In a 22 V flight battery, a plate must spread a knock on the housing's nose over the end of a lithium polymer cell block, 72 mm wide and 40 mm high; a fall from 1 m presses this end with 0.5 MPa. Measured from the middle of that end, the housing's ribs stand at 0, 16 and 27 mm to both sides, the inner three reaching down to only 3 mm below the middle, a socket 42 mm wide that rests on two bosses of the housing is bonded on between 5 and 15 mm below the middle, and two 3 mm cell leads come through 10 mm above it and 9 mm to either side. The room is 73.4 x 43.2 mm with a 1 mm lead over the top edge, the ribs end 4 mm from the cells, a 2 mm foam pad shares that gap, and 600 are needed a year.

The plate has to insulate live leads, resist flame and bridge the ribs, so I choose flame-retardant polycarbonate sheet. It is 2 mm thick, which fills what the foam leaves of the gap. Across the widest rib spacing, 0.5 MPa x 16² / 8 over a section of 2² / 6 gives 24 MPa. The 9 mm that overhang the outer ribs reach 0.5 MPa x 9² / 2 over the same section, or 30 MPa. Below the inner ribs the socket backs the plate, and the 5 mm of loaded edge under it reach 0.5 MPa x 5² / 2 over the same section, or 9 MPa. All three are well below the yield of polycarbonate.

The outline is 72 x 41 mm. It covers the whole end of the cells and leaves about 1 mm above for the lead over the top edge. A single slot of 28 x 7 mm passes both cell leads with room to bend them to the socket; it lies above the area where the socket is bonded. The part is flat, so a steel-rule die cuts outline and slot in one stroke from strip. Corners of 3 mm suit the bent rule and clear the housing's corners.

CAD program (CadQuery, mm):

```python
"""Seat plate."""

import cadquery as cq

CELL_SEAT = (72, 41, 3)
CELL_SEAT_T = 2
CELL_SEAT_SLOT = (28, 7)
CELL_LEAD_Z = 10


def cell_seat():
    width, height, radius = CELL_SEAT
    return (
        cq.Sketch()
        .rect(width, height)
        .vertices()
        .fillet(radius)
        .reset()
        .push([(0, CELL_LEAD_Z)])  # the cells' leads
        .slot(CELL_SEAT_SLOT[0] - CELL_SEAT_SLOT[1], CELL_SEAT_SLOT[1], mode="s")
        .reset()
    )


# Spreads a knock on the pack's nose over the cells' whole end: 0.5 MPa after a fall of 1 m
result = cq.Workplane("XY").placeSketch(cell_seat()).extrude(CELL_SEAT_T)
```
